- Two of these hang a drive axle from a swivel, so that it can rock and keep both wheels on the floor.
- Datum: the rocking axis, where it meets the plate's inner face.
- On the axis: a 12 mm pin in a bronze bush 16 outside and 8 long.
- Below: the flat side of a 60 mm square axle block, centred 55 under the axis. It has four M6 threads, 18 apart across and 30 apart in height.
- The swivel's foot ends 0.5 short of the inner face and can lean on it.
- Loads on one plate: up to 1.3 kN vertically at the pin, and 500 N along the pin, outwards.
- Motion: about 3° each way, slow. Floor dust.
- 400 a year.

The worst load is the 500 N that pushes the plate outwards, since it bends the plate about its upper screws, 40 mm below the axis. That makes 20 N m. At that row a 40 x 8 mm plate has 26.8 mm left beside the holes, so the stress is 20,000 / 286 = 70 MPa. S235 is enough.

Eight millimetres also matches the bush's length. Under 1.3 kN the bush sees 1,300 / (12 × 8) = 14 MPa.

The outline is laser-cut: a 20 mm radius round the axis and straight sides down to 81 mm, 4 mm short of the block's lower edge. Only the bush's bore is reamed, with a 0.5 mm lead-in on the outer side. The four screw holes are 6.6 mm. Zinc plating keeps rust off.

CAD program (build123d, mm):

```python
"""Rocker plate."""

from functools import cache
from build123d import *

UP = (0, 0, 1)
RIGHT = (1, 0, 0)
AFT = (0, 1, 0)
SIDES = (1, -1)


def at(x, y, z, way=UP):
    """A place whose z points along way."""
    return Location(Plane((x, y, z), x_dir=AFT if way[0] else RIGHT, z_dir=way))


def corners(w, h, x=0, y=0):
    return [(x + i * w / 2, y + j * h / 2) for i in SIDES for j in SIDES]


def on(spots, z=0, way=UP):
    return [at(x, y, z, way) for x, y in spots]


CLEARANCE = {3: 3.4, 4: 4.5, 5: 5.5, 6: 6.6, 8: 9, 10: 11}
LEAD_IN = 0.5
WHEEL_D = 150
AXLE_Z = WHEEL_D / 2
ROCK_Z = 130
ROCK_BUSH = 16
ROCKER_W = 40
ROCKER_T = 8
ROCKER_SCREWS = (18, 30)


def holes(places, d, depth=None):
    with Locations(*places):
        Hole(d / 2, depth)


@cache
def make_rocker_plate():
    drop = ROCK_Z - AXLE_Z
    with BuildPart() as part:
        with BuildSketch():
            Circle(ROCKER_W / 2)
            Rectangle(ROCKER_W, drop + ROCKER_SCREWS[1] / 2 + 11, align=(Align.CENTER, Align.MAX))
        extrude(amount=ROCKER_T)
        with Locations((0, 0, ROCKER_T)):
            CounterSinkHole(ROCK_BUSH / 2, ROCK_BUSH / 2 + LEAD_IN, None, 90)
        holes(on(corners(*ROCKER_SCREWS, 0, -drop)), CLEARANCE[6])
    return part.part


result = make_rocker_plate()
```
